In a camera aircraft's nose, one carrier holds the tilting camera, its servo and two radio boards, 23 g in all. Datum: ground amid the rotors, nose −y, millimetres. Our moulds have no slides; make 60,000 a year.
- Four soft dampers at (±14.8, −64.5), (±14, −39.5): grooves 4.4 across, from z 23 to 24.
- Camera axis y −62.5, z 14.5: journals 4 across near x 9, 3 across near x −11; turns 90°.
- A bias spring, 5.3 across, sits round the right-hand journal from x −9.8 to −7.8. Its fixed leg bears on the carrier from below, at (−9.7, −56.4), z 23.
- Servo: x ±7.6, y −54.6 to −38.4, z 10.4 to 18.6; its 6 mm neck points to +x at y −50.5, z 14.5.
- A clamp closes both from below, with screws at (−12.3, −56.5), (4.5, −35.4), z 10.4.
- Video board: (7, −45), (−7, −53), z 26.3.
- Cooling plate: (±12.4, −54.2), z 29.6; its wings hang down to z 16 just outside x ±15.1, from y −60.4 to −51.4.
- Satellite board: (±12.6, −48), z 33.8.
- The camera's 6 mm flat cable loops up to z 25.7 behind it, as far back as y −43.7, and rolls 6 forward.
- The servo's plug goes into the video board from below, at (−1, −37.5).

The dampers' grooves settle the main form: a plate 1 mm thick at z 23, with four holes. Boards stand on posts above it, and camera and servo hang below.

Camera journals and servo neck share the height z 14.5. I end the hanging cheeks exactly there, so each seat is half a circle, open downward. The clamp brings the other halves. That way no seat needs a side slide, and camera and servo drop in from below. Journals get 0.1 mm play. The right-hand cheek stands further out, as its journal does.

The plate has an 8 mm wide opening, long enough for the flat cable's loop to roll forward without rubbing. A second opening lets the servo's plug through.

ABS is light and moulds these thin cheeks and posts in one shot. Radii of 0.4 mm at most roots keep them from cracking when the aircraft lands hard.

The part in CadQuery (millimetres):

```python
"""Camera bracket. Hangs on four dampers and carries camera, servo, video module and GPS module"""

import math
import cadquery as cq

TILT_Y = -62.5
TILT_Z = 14.5
DRAFT = 1
BOSS_D = 3.6
PILOT_D = 1.35
FINE_PILOT = 1.1
RIB = 1
ROOT_R = 0.4
TRUNNION_D = 4
JOURNAL_D = 3
SEAT_PLAY = 0.1
MODULE = 0.5
TEETH = 24
SERVO_Y = TILT_Y + MODULE * TEETH
SERVO_W = 8.2
SERVO_NECK = 6
CHEEK_IN, CHEEK_OUT, CHEEK_FRONT, CHEEK_BACK = 7.9, 9.7, -66.5, -38
FAR_CHEEK_IN, FAR_CHEEK_OUT = 10.1, 11.7  # the right-hand cheek stands off, to make room for the bias spring
BRACKET_Z, BRACKET_T = 23, 1
CLAMP_TOP = TILT_Z - SERVO_W / 2
CLAMP_SCREWS = [(-12.3, -56.5), (4.5, -35.4)]
CAMERA_DAMPERS = [(14.8, -64.5), (14, -39.5)]
DAMPER_NECK = 4.4
VIDEO_Z = 26.3
VIDEO_SCREWS = [(7, -45), (-7, -53)]
CAN_H = 2.6
PAD_T = 1
PAD_SQUEEZE = 0.3
PAD_Z = VIDEO_Z + CAN_H - PAD_SQUEEZE  # underside of the soft pad below the cooling plate, at its free thickness; the video module's can squeezes it by PAD_SQUEEZE
SPREADER_Z = PAD_Z + PAD_T
SPREADER_SCREW = (12.4, -54.2)
GPS_Y, GPS_Z, GPS_SCREW = -48, 33.8, 12.6


def tan(degrees):
    return math.tan(math.radians(degrees))


def slab(x0, x1, y0, y1, r):
    """A piece of the bracket's plate with rounded corners."""
    block = cq.Workplane("XY").box(x1 - x0, y1 - y0, BRACKET_T, centered=False)
    return block.edges("|Z").fillet(r).translate((x0, y0, BRACKET_Z))


def post(at, root, tip, d, draft=DRAFT):
    """A round boss or core pin along z, d across at its tip."""
    h = abs(tip - root)
    foot, way = cq.Vector(*at, root), cq.Vector(0, 0, math.copysign(1, tip - root))
    if draft:
        return cq.Solid.makeCone(d / 2 + h * tan(draft), d / 2, h, foot, way)
    return cq.Solid.makeCylinder(d / 2, h, foot, way)


def rod(y, z, x0, x1, d):
    return cq.Workplane("YZ", origin=(x0, y, z)).circle(d / 2).extrude(x1 - x0)


def rib(x0, x1, y0, y1, root, tip, draft=0.5):
    """A rib hanging from height root, with these sizes at its tip."""
    grow = (root - tip) * tan(draft)
    return (
        cq.Workplane("YX", origin=((x0 + x1) / 2, (y0 + y1) / 2, root))
        .rect(y1 - y0 + 2 * grow, x1 - x0 + 2 * grow)
        .extrude(root - tip, taper=draft)
    )


def pilot(at, mouth, depth, d=PILOT_D):
    """The cored hole for a thread-forming screw; depth counts upward."""
    return post(at, mouth, mouth + depth, d - abs(depth) * tan(0.5), 0.5)


def inside_corner(edge):
    """Whether the edge lies in a sharp hollow angle that gets a root radius."""
    x, y, z = edge.Center().toTuple()
    x = abs(x)
    if min(abs(z - BRACKET_Z), abs(z - top)) < 0.01:  # feet of ribs and bosses on the plate
        return x < 13.9 and ((x > 4.3 and -67 < y < -34) or -42 < y < -40)
    if abs(z - BRACKET_Z - BRACKET_T / 2) < 0.01:  # where the ears leave the plate's outline
        return 13 < x < 14.7 and -67.9 < y < -35.5
    if 7.8 < x < 7.95 and -42 < y < -40:  # cross rib between the cheeks
        return 19 < z < 22
    return 10.3 < x < 12 and -58.5 < y < -56 and 16 < z < 22  # clamp boss on the far cheek


def sides(*points):
    return [(s * x, y) for x, y in points for s in (1, -1)]


def seats():
    return [
        rod(TILT_Y, TILT_Z, 0, 12, TRUNNION_D + SEAT_PLAY),
        rod(TILT_Y, TILT_Z, -13, 0, JOURNAL_D + SEAT_PLAY),
        rod(SERVO_Y, TILT_Z, 0, 12, SERVO_NECK + 0.05),
    ]


def cheeks(root, far_end):
    return [
        rib(CHEEK_IN, CHEEK_OUT, CHEEK_FRONT, CHEEK_BACK, root, TILT_Z),
        rib(-CHEEK_OUT, -CHEEK_IN, SERVO_Y - SERVO_W / 2 + 0.2, CHEEK_BACK, root, TILT_Z),
        rib(-FAR_CHEEK_OUT, -FAR_CHEEK_IN, CHEEK_FRONT, far_end, root, TILT_Z),
    ]


top = BRACKET_Z + BRACKET_T
plane = cq.Workplane("XY", origin=(0, 0, BRACKET_Z))
bracket = (
    slab(-14.6, 14.6, -68, -33, 2)
    .union(plane.pushPoints(sides(*CAMERA_DAMPERS)).circle(3.6).extrude(BRACKET_T))
    .cut(plane.pushPoints(sides(*CAMERA_DAMPERS)).circle(DAMPER_NECK / 2).extrude(BRACKET_T))
    .union(plane.pushPoints(sides((GPS_SCREW, GPS_Y))).circle(2.4).extrude(BRACKET_T))
    .cut(slab(-4, 4, -62, -42.5, 1))  # for the flat cable's loop, and air to the video module
    .cut(slab(-4.2, 2, -39.4, -35, 1))  # for the servo's plug
)

stands = ((sides(SPREADER_SCREW), SPREADER_Z, 5), (sides((GPS_SCREW, GPS_Y)), GPS_Z, 6))
for piece in [
    *cheeks(BRACKET_Z, CLAMP_SCREWS[0][1]),
    rib(-CHEEK_IN - 0.2, CHEEK_IN + 0.2, -41.5, -41.5 + RIB, BRACKET_Z, TILT_Z + SERVO_W / 2 + 0.05),
    *[post(at, BRACKET_Z, CLAMP_TOP, BOSS_D - 0.2, 0.5) for at in CLAMP_SCREWS],
    *[post(at, top, VIDEO_Z, BOSS_D) for at in VIDEO_SCREWS],
    *[post(at, top, z, BOSS_D - 0.3, 0.5) for places, z, _ in stands for at in places],
]:
    bracket = bracket.union(piece)

bracket = bracket.edges().filter(inside_corner).fillet(ROOT_R)

for hole in [
    *[pilot(at, z, -depth, FINE_PILOT) for places, z, depth in stands for at in places],
    *seats(),
    *[pilot(at, CLAMP_TOP, 6) for at in CLAMP_SCREWS],
    *[post(at, VIDEO_Z, BRACKET_Z, FINE_PILOT, 0) for at in VIDEO_SCREWS],
]:
    bracket = bracket.cut(hole)

result = bracket
```
